The top of a 600 mm control cabinet, which also forms the upper edge of its door opening. Places are from the cabinet's middle (x, to the right) and its front face (y, backward).

- Fits inside the shell: 597 mm between the side walls, back wall at y = 376.5.
- The shell's own front flanges, 1.5 mm thick, stand on both sides of the roof's front edge, from x = ±274 out to the side walls.
- The door opening is 540 mm wide, and its upper edge lies 30 mm below the roof's top.
- The door carries a foam strip, 14 x 8 mm, whose free face would reach 12 mm in front of the cabinet. The opening's edge must press 2 to 3 mm into it.
- A stack light, 272 mm tall and 0.3 kg, with a 22 mm threaded stem at (205, 78).
- A cable gland with an M32 thread at (-228, 78).
- 20 a year, indoors; keeps dust out.

Folding lets one sheet be both the roof and the top of the door frame. I use 1.5 mm steel, laser-cut with its two holes and bent in the same job; it is powder coated once the cabinet is welded.

The front edge turns down to the opening and then forward again as a lip. The lip stands 14.5 mm in front of the cabinet, so it presses 2.5 mm into the foam. The two bends also stiffen the edge that has to seal.

The lip is 539.4 mm long, just short of the opening's width, so it fits between the side lips. The flat part is 597 mm wide and reaches the back wall, so it closes the shell at the sides and the back.

The front corners need more care to keep dust out. A flat part that started at y = 4 all across, just clear of the bend, would leave a slot of 2.5 x 24.5 mm behind each of the shell's front flanges. So from x = ±275 outward it runs forward to y = 1.5 and meets those flanges, with a 1 mm relief slot beside the bend. The bends of roof and shell also need room where they meet, which leaves a hole about 4.3 mm square at each upper corner of the door frame. When the cabinet is welded, the relief slots, the joints between the roof's and the shell's front flanges, the corner holes and the corners where the lips meet are all welded shut, the holes over a copper backing bar.

The holes are 22.5 mm for the light and 32.5 mm for the gland, each 0.5 mm over its thread.

The part in OpenSCAD (millimetres):

```openscad
// Cabinet roof.

$fn = 96;
eps = 0.01;

SHEET = 1.5;
BEND_R = 1.5;
CAB = 600;
BODY_Y = 122;
CAB_BACK = 500;
CAB_D = CAB_BACK - BODY_Y;
OPENING = 540;
CAB_LIP = 14.5;
DEVICE_HOLE = 22.5;
LIGHT_AT = [205, 78];
ENTRY_AT = [-228, 78];

module hole(d, depth) {
    translate([0, 0, -depth - eps])
        cylinder(d = d, h = depth + 2 * eps);
}

function direction(a, b) = (b - a) / norm(b - a);
function left(u) = [-u.y, u.x];

// A right-angled bend at p, from direction u to v, on the line offset to the left.
function bend(p, u, v, r, offset) =
    let (turn = sign(cross(u, v)), centre = p + r * (v - u))
    [for (a = [0 : 360 / $fn : 90])
        centre + (r - turn * offset) * (u * sin(a) - v * cos(a))];

// One side of a bent sheet, offset to the left of its middle line.
function sheet_side(points, r, offset) =
    let (n = len(points) - 1)
    [
        points[0] + offset * left(direction(points[0], points[1])),
        for (i = [1 : 1 : n - 1])
            each bend(points[i], direction(points[i - 1], points[i]),
                      direction(points[i], points[i + 1]), r, offset),
        points[n] + offset * left(direction(points[n - 1], points[n]))
    ];

// The section of a bent sheet about its middle line.
module sheet_section(points, thickness = SHEET, radius = BEND_R) {
    r = radius + thickness / 2;
    one = sheet_side(points, r, thickness / 2);
    other = sheet_side(points, r, -thickness / 2);
    polygon(concat(one, [for (i = [len(other) - 1 : -1 : 0]) other[i]]));
}

// A bent sheet of the given length along x, centred; its section lies in YZ.
module bent_sheet(points, length) {
    rotate([90, 0, 90])
        linear_extrude(length, center = true)
            sheet_section(points);
}

ZONE = SHEET + BEND_R;
LIP_MID = (OPENING + SHEET) / 2;
LIP_L = OPENING - 0.6;
FLANGE_END = OPENING / 2 + ZONE + 1;
holes = [[LIGHT_AT, DEVICE_HOLE], [ENTRY_AT, 32.5]];

inner = CAB / 2 - SHEET;
flange = [[2 * ZONE, -SHEET / 2], [SHEET / 2, -SHEET / 2]];

difference() {
    union() {
        translate([0, 0, -SHEET])
            linear_extrude(SHEET)
                difference() {
                    translate([0, CAB_D / 2])
                        offset(r = BEND_R)
                            square([2 * (inner - BEND_R), CAB_D - 2 * SHEET - 2 * BEND_R], center = true);
                    // room for the bend, with a 1 mm relief slot at each end
                    square([2 * (FLANGE_END + 1), 2 * (ZONE + 1)], center = true);
                }
        bent_sheet(concat(flange, [[SHEET / 2, FLANGE_END - CAB / 2]]), 2 * FLANGE_END);
        bent_sheet(concat(flange, [[SHEET / 2, LIP_MID - CAB / 2], [-CAB_LIP, LIP_MID - CAB / 2]]), LIP_L);
    }
    for (h = holes)
        translate(h[0])
            hole(h[1], SHEET);
}
```
